- Job: turns the drive for a robot's tool roll through 90°, at the end of a thin shaft inside the forearm.
- Datum: the point where the two gear axes cross; distances along the pinion's shaft.
- Mate: straight bevel gear, 22 teeth, module 2, teeth 6.5 mm wide. The step is 22:15.
- Shaft: 10 mm, hardened, ending 18.5 mm from the datum.
- A shim and a thrust washer take the pinion's push; the shim's face lies at 33 mm.
- From 29.5 mm on, the pinion turns inside the 20 mm bore of another gear that runs at its own speed.
- Peak torque 4 N m both ways, up to 840 rpm, in oil.
- It must not work loose: it can't be reached without taking the wrist off.
- 1,500 pieces a year.

The step fixes 15 teeth. On this cone they act like 15 x 26.6 / 22 = 18 teeth of a spur gear, so they need no profile shift. The tips reach 33.3 mm diameter.

A key alone wouldn't hold the pinion lengthwise, so it is pressed on with 0.02 mm and secured by a 3 mm cross pin at 28.5 mm. At 4 N m the pin carries 4 / 0.010 = 400 N in each of its two shear planes.

The hub is 17 mm across. That leaves 1.5 mm all round inside the other gear's bore and hides a 16 mm pin completely. The toothed rim ends at 24.5 mm, 5 mm before that gear begins, and the hub runs to the shim at 33 mm.

The blank is turned from 16MnCr5 and cross-drilled, and the straight teeth are milled. After case-hardening, the bore is ground.

CAD program (build123d, mm):

```python
"""Bevel pinion 6."""

import math
from collections import namedtuple
from build123d import *

LEAD = 0.5  # lead-in chamfer
SNUG = 0.01  # the bore is twice this under the shaft, for the press fit
KEY_DEPTH = {3: (1.8, 1.4), 4: (2.5, 1.8), 5: (3, 2.3), 6: (3.5, 2.8), 8: (4, 3.3)}  # DIN 6885: in the shaft, in the hub
PINION_THIN = 0.05
SIDES = {"+X": (1, 0, 0), "-X": (-1, 0, 0), "+Y": (0, 1, 0), "-Y": (0, -1, 0), "+Z": (0, 0, 1), "-Z": (0, 0, -1)}


def toward(side):
    """A side has a name, or is an angle from +X toward +Z."""
    return Vector(SIDES[side]) if side in SIDES else Vector(1, 0, 0).rotate(Axis.Y, -side)


def along(side, point=(0, 0, 0), turn=0):
    """A frame at the point with its z toward that side; its x is +X on the Y and Z sides and +Y on the others, then turned."""
    return Plane(origin=point, x_dir=SIDES["+X" if side in ("+Y", "-Y", "+Z", "-Z") else "+Y"], z_dir=toward(side)).location * Rot(0, 0, turn)


def half_section(corners):
    """The section (radius, height) that is revolved about z; a third number rounds that corner."""
    with BuildSketch(Plane.XZ) as section:
        Polygon(*[corner[:2] for corner in corners], align=None)
        for radius, height, blend in (corner for corner in corners if len(corner) > 2):
            fillet(section.vertices().sort_by_distance((radius, height, 0))[0], blend)
    return section.sketch


Facing = namedtuple("Facing", "side points width height top")
Pocket = namedtuple("Pocket", "side points width height radius top turn", defaults=(0,))
Seat = namedtuple("Seat", "side points d top fit island", defaults=(False, 0))
Trough = namedtuple("Trough", "side points circle width start sweep top")  # a round-ended slot along an arc about each point


def hole_section(holes):
    tip = lambda d, depth: [(0, -depth - d / 2 * math.tan(math.radians(20))), (d / 2, -depth)]
    if holes.thread:
        return tip(holes.d, holes.depth) + [(holes.d / 2, -holes.thread_depth), (holes.thread / 2, -holes.thread_depth), (holes.thread / 2, holes.top), (0, holes.top)]
    if holes.reamed:
        r = holes.d / 2
        return tip(holes.d - 0.3, holes.depth + 1) + [(r - 0.15, -holes.depth), (r, -holes.depth), (r, -LEAD), (r + LEAD, 0), (0, 0)]
    return tip(holes.d, holes.depth) + [(holes.d / 2, holes.top), (0, holes.top)]


def cutter(feature):
    """The metal that one feature takes away, about its own origin."""
    with BuildPart() as room:
        if isinstance(feature, Facing):
            Box(feature.width, feature.height, feature.top, align=(Align.CENTER, Align.CENTER, Align.MIN))
        elif isinstance(feature, Pocket):
            with BuildSketch():
                RectangleRounded(feature.width, feature.height, feature.radius, rotation=feature.turn)
            extrude(amount=feature.top)
        elif isinstance(feature, Trough):
            with BuildSketch():
                with BuildLine(mode=Mode.PRIVATE):
                    middle = CenterArc((0, 0), feature.circle / 2, feature.start, feature.sweep)
                SlotArc(middle, feature.width)
            extrude(amount=feature.top, dir=(0, 0, 1))
        elif isinstance(feature, Seat):
            r, inner, top = feature.d / 2, feature.island / 2, feature.top
            mouth = [(r, top - LEAD), (r + LEAD, top)] if feature.fit else [(r, top)]
            revolve(half_section([(inner, 0), (r, 0), *mouth, (inner, top)]), Axis.Z)
        else:
            revolve(half_section(hole_section(feature)), Axis.Z)
    return room.part


def machine(features):
    """Cuts the features, in their order, from the piece that is being built."""
    for feature in features.values():
        room = cutter(feature)
        add([along(feature.side, point) * room for point in feature.points], mode=Mode.SUBTRACT, clean=False)


def half_tooth(module, teeth, shift, thin, radius):
    """Half the angle that an involute tooth of 20 degrees fills at a radius."""
    angle = math.radians(20)
    involute = lambda a: math.tan(a) - a
    base = module * teeth / 2 * math.cos(angle)
    return (math.pi / 2 + 2 * shift * math.tan(angle) - thin / module) / teeth + involute(angle) - involute(math.acos(min(1, base / radius)))


def cut_keyway(bore, key):
    """The broached keyway of a hub, toward +x."""
    Box(bore / 2 + KEY_DEPTH[key][1], key, 200, align=(Align.MIN, Align.CENTER, Align.CENTER), mode=Mode.SUBTRACT)


CROSS_PIN = 3


def cut_pin_hole(z, d=CROSS_PIN):
    with Locations((0, 0, z)):
        Cylinder(d / 2, 60, rotation=(0, 90, 0), mode=Mode.SUBTRACT)


Bevel = namedtuple("Bevel", "module teeth mate face bore key front rim hub length phase")
BEVEL_PINION_6 = Bevel(2, 15, 22, 6.5, 10 - 2 * SNUG, 0, 18.5, 24.5, 17, 33, 0)
BEVEL_PIN_Z = 28.5


def cone_point(gear, height, part=1):
    """Radius and z of the point that lies so high above the pitch cone, at that part of the way from apex to heel."""
    cone = math.atan2(gear.teeth, gear.mate)
    return part * (gear.module * gear.teeth / 2 + height * math.cos(cone)), part * (gear.module * gear.mate / 2 - height * math.sin(cone))


def toe_part(gear):
    return 1 - gear.face / math.hypot(*cone_point(gear, 0))


def bevel_rim(gear):
    """The toothed part of the section, from the front face round to the hub."""
    under = -1.25 * gear.module - 0.5
    heel, toe = cone_point(gear, under), cone_point(gear, under, toe_part(gear))
    return [(toe[0] - (gear.front - toe[1]) * gear.mate / gear.teeth, gear.front), cone_point(gear, gear.module, toe_part(gear)), cone_point(gear, gear.module), heel,
            (heel[0], gear.rim), (gear.hub / 2, gear.rim)]


def bevel_section(gear):
    r, hub = gear.bore / 2, gear.hub / 2
    return [(r + LEAD, gear.front), *bevel_rim(gear), (hub, gear.length - LEAD), (hub - LEAD, gear.length), (r + LEAD, gear.length), (r, gear.length - LEAD), (r, gear.front + LEAD)]


def bevel_flank(gear, count=9):
    """One flank of the gap that lies toward +x, root to tip, in the plane that touches the back cone. The flank is ruled through the apex."""
    stretch = math.hypot(gear.teeth, gear.mate) / gear.mate
    teeth, pitch_line = gear.teeth * stretch, Vector(cone_point(gear, 0)[0], 0, cone_point(gear, 0)[1])
    points = []
    for k in range(count):
        height = gear.module * (2.35 * k / (count - 1) - 1.25)
        angle = (math.pi / teeth - half_tooth(gear.module, teeth, 0, PINION_THIN, gear.module * teeth / 2 + height)) * stretch
        r, z = cone_point(gear, height)
        ray = Vector(r * math.cos(angle), r * math.sin(angle), z)
        points.append(ray * (pitch_line.dot(pitch_line) / ray.dot(pitch_line)))
    return points


gear = BEVEL_PINION_6
section = None
cuts = None

def gap_outline(part):
    left = [point * part for point in bevel_flank(gear)]
    right = [Vector(p.X, -p.Y, p.Z) for p in left[::-1]]
    r, z = cone_point(gear, 2 * gear.module, part)
    return Wire([Edge.make_spline(left), Edge.make_line(left[-1], (r, 0, z)), Edge.make_line((r, 0, z), right[0]), Edge.make_spline(right), Edge.make_line(right[-1], left[0])])
gap = Solid.make_loft([gap_outline(toe_part(gear) - 0.02), gap_outline(1.02)], ruled=True)
with BuildPart() as bevel:
    revolve(half_section(section or bevel_section(gear)), Axis.Z)
    machine(cuts or {})
    if gear.key:
        cut_keyway(gear.bore, gear.key)
    elif gear.bore:
        cut_pin_hole(BEVEL_PIN_Z)
    add([gap.rotate(Axis.Z, (k + 0.5 - gear.phase) * 360 / gear.teeth) for k in range(gear.teeth)], mode=Mode.SUBTRACT, clean=False)

result = bevel.part
```
